Vacuum grippers for cartons are built from hollow aluminium bars, 130 mm wide and 66 mm high, and both ends of each bar must be closed airtight. The end face has four M5 threads, 14 mm deep, at 114 x 50 mm, centred, and a 1 mm rubber gasket lies on it. The opening behind is about 120 x 52 mm. It is normally under vacuum, but at blow-off with blocked cups it could see the full supply of 6 bar. The ends pass close to neighbouring cartons, so nothing may stand out beyond the bar's outline or catch on card. The yearly need is 600.

Six bar on an opening of about 6,000 mm² pushes with 3.6 kN, or 0.9 kN for each M5 screw, which is modest. Sealing is the harder task, as the screws are 114 mm apart along the long sides and a thin cap would bow between them and let the gasket leak.

So I use a solid plate of aluminium 6061, 20 mm thick, which stays practically flat. It is milled to 130 x 66 mm, flush with the bar all round. Left sharp, its outer edges and corners could cut into a passing carton or a hand, so the edges of both faces have a 0.5 mm chamfer, and the four corners between them a 1 mm radius.

Each screw hole is counterbored 6 mm deep and 10 mm wide. A 5 mm head then lies 1 mm below the face and cannot catch on a carton. The 14 mm left under the head suit an M5 x 25 screw, which reaches about 10 mm into the bar. The plate is the same either way up, so only the counterbores need to face out.

The model, in build123d:

```python
"""End cap."""

import math
from collections import namedtuple
from build123d import *

PITCH = {3: 0.5, 4: 0.7, 5: 0.8, 6: 1, 8: 1.25, 10: 1.5, 12: 1.75, 13.16: 1.337, 16: 2, 20: 2.5}
CLEAR = {3: 3.4, 4: 4.5, 5: 5.5, 6: 6.6, 8: 9, 10: 11, 12: 13.5, 16: 17.5, 20: 22}  # ISO 273
KEY = {14: (5, 2.3), 17: (5, 2.3), 20: (6, 2.8), 24: (8, 3.3), 32: (10, 3.3), 40: (6, 2.8), 42: (12, 3.3)}  # DIN 6885 width, depth in the hub; the thin-walled 40 takes the key of a 20
LEAD_IN = 0.5
EDGE_BREAK = 0.5  # on cut edges that a hand or a carton meets
BODY_W = 130
BODY_H = 66
CAP_T = 20
Z = Vector(0, 0, 1)
HERE = Location()
Cut = namedtuple("Cut", "kind place d depth cored pitch")
Plate = namedtuple("Plate", "outline t cuts windows edge", defaults=[(), (), 0])


def up(z):
    return Pos(0, 0, z)


def polar(r, angle, z=0):
    return Pos(r * math.cos(math.radians(angle)), r * math.sin(math.radians(angle)), z)


def grid_of(dx, dy, nx=2, ny=2, on=HERE):
    return [on * Pos(dx * (i - (nx - 1) / 2), dy * (k - (ny - 1) / 2)) for i in range(nx) for k in range(ny)]


def each(frames, places, then=HERE):
    return [f * p * then for f in (frames if isinstance(frames, list) else [frames]) for p in places]


def rect(x0, x1, y0, y1, r=0):
    return [(x0, y0, r), (x1, y0, r), (x1, y1, r), (x0, y1, r)]


def centred(w, h, r=0):
    return rect(-w / 2, w / 2, -h / 2, h / 2, r)


def hexagon(flats):
    return [tuple(polar(flats / math.sqrt(3), a).position)[:2] for a in range(0, 360, 60)]


def outline(corners, on=HERE):
    """A sketch through corners (x, y), or (x, y, radius) where they are round."""
    turns = []
    for a, b, c in zip(corners[-1:] + corners[:-1], corners, corners[1:] + corners[:1]):
        p = Vector(*b[:2])
        if b[2:] and b[2]:
            u, v = (Vector(*a[:2]) - p).normalized(), (Vector(*c[:2]) - p).normalized()
            half = math.acos(u.dot(v)) / 2
            turns.append((p + u * (b[2] / math.tan(half)), p + (u + v).normalized() * (b[2] / math.sin(half) - b[2]), p + v * (b[2] / math.tan(half))))
        else:
            turns.append((p,))
    edges = []
    for this, following in zip(turns, turns[1:] + turns[:1]):
        edges += [Edge.make_three_point_arc(*this)] if len(this) > 1 else []
        edges += [Edge.make_line(this[-1], following[0])] if (this[-1] - following[0]).length > 1e-6 else []
    return Face(Wire(edges)).moved(on)


def prism(corners, z0, z1, on=HERE):
    return Solid.extrude(outline(corners, up(z0)), Z * (z1 - z0)).moved(on)


def half_section(profile):
    """The sketch of a round piece, through (diameter, z) or (diameter, z, corner radius)."""
    return outline([(d / 2, *rest) for d, *rest in profile], Plane.XZ.location)


def spun(profile, on=HERE):
    return Solid.revolve(half_section(profile), 360, Axis.Z).moved(on)


def rod(d, z0, z1, on=HERE, d1=None):
    return spun([(0, z0), (d, z0), (d1 or d, z1), (0, z1)], on)


def cuts(kind, d, depth, places, above=0, cored=0, pitch=0):
    """Machined features, each down the z of its place, and begun so far above it.
    drill (through), blind, ream; tap (blind) and thread (through), coarse unless a pitch is given; sink (a flat counterbore); seat (a bore that fits) and spot (a round face),
    both from a cored diameter; face (an open face, d = length and width); keyseat (d = width and length); window (d = length, width and corner radius); keyway; hexagon and spigot (what is left standing)."""
    return [Cut(kind, p * up(above), d, depth + above, cored, pitch or PITCH.get(d)) for p in (places if isinstance(places, list) else [places])]


def counterbored(size, depth, places, sunk):
    return cuts("sink", {5: 10, 6: 11, 8: 15, 10: 18}[size], sunk, places) + cuts("drill", CLEAR[size], depth - sunk, each(HERE, places, up(-sunk)))


def lead_in(d):
    """The chamfer of a seat; the largest let an O-ring in."""
    return 3 * LEAD_IN if d > 250 else LEAD_IN


def cutter(cut):
    kind, place, d, depth, _, pitch = cut
    if kind == "tap":
        core, floor = d - pitch, -depth - 2 * pitch
        return spun([(0, floor), (core, floor), (core, -depth), (d, -depth), (d, 0), (0, 0)], place)
    if kind == "blind":
        return spun([(0, -depth - 0.3 * d), (d, -depth), (d, 0), (0, 0)], place)
    if kind == "seat":
        return spun([(0, -depth), (d, -depth), (d, -lead_in(d)), (d + 2 * lead_in(d), 0), (0, 0)], place)
    if kind in ("face", "window"):
        return prism(centred(*d), -depth, 0, place)
    if kind == "keyseat":
        return prism(centred(d[1], d[0], d[0] / 2), -depth, 0, place)
    if kind == "keyway":
        return prism(rect(0, d / 2 + KEY[d][1], -KEY[d][0] / 2, KEY[d][0] / 2), -depth, 0, place)
    if kind == "hexagon":
        return rod(1.3 * d, -depth, 0, place).cut(prism(hexagon(d), -depth, 0, place))
    if kind == "spigot":
        return spun([(d, -depth), (2 * d, -depth), (2 * d, 0), (d - 2 * LEAD_IN, 0), (d, -LEAD_IN)], place)
    return rod(d, -depth, 0, place)


def machine(features):
    """Takes the features from the part that is being built, like ones together."""
    for like in dict.fromkeys((c.kind, c.d) for c in features):
        add([cutter(c) for c in features if (c.kind, c.d) == like], mode=Mode.SUBTRACT)


CAP_SCREWS = grid_of(BODY_W - 16, BODY_H - 16)
END_CAP = Plate(centred(BODY_W, BODY_H, 1), CAP_T, counterbored(5, CAP_T, each(up(CAP_T), CAP_SCREWS), 6), edge=EDGE_BREAK)
piece = END_CAP

with BuildPart() as part:
    if isinstance(piece.outline, list):
        extrude(outline(piece.outline), piece.t, dir=Z)
    else:
        add(rod(piece.outline, 0, piece.t))
    for window in piece.windows:
        extrude(outline(window), piece.t, dir=Z, mode=Mode.SUBTRACT)
    if piece.edge:
        chamfer(part.faces().filter_by(Axis.Z).edges(), piece.edge)
    machine(piece.cuts)

result = part.part
```
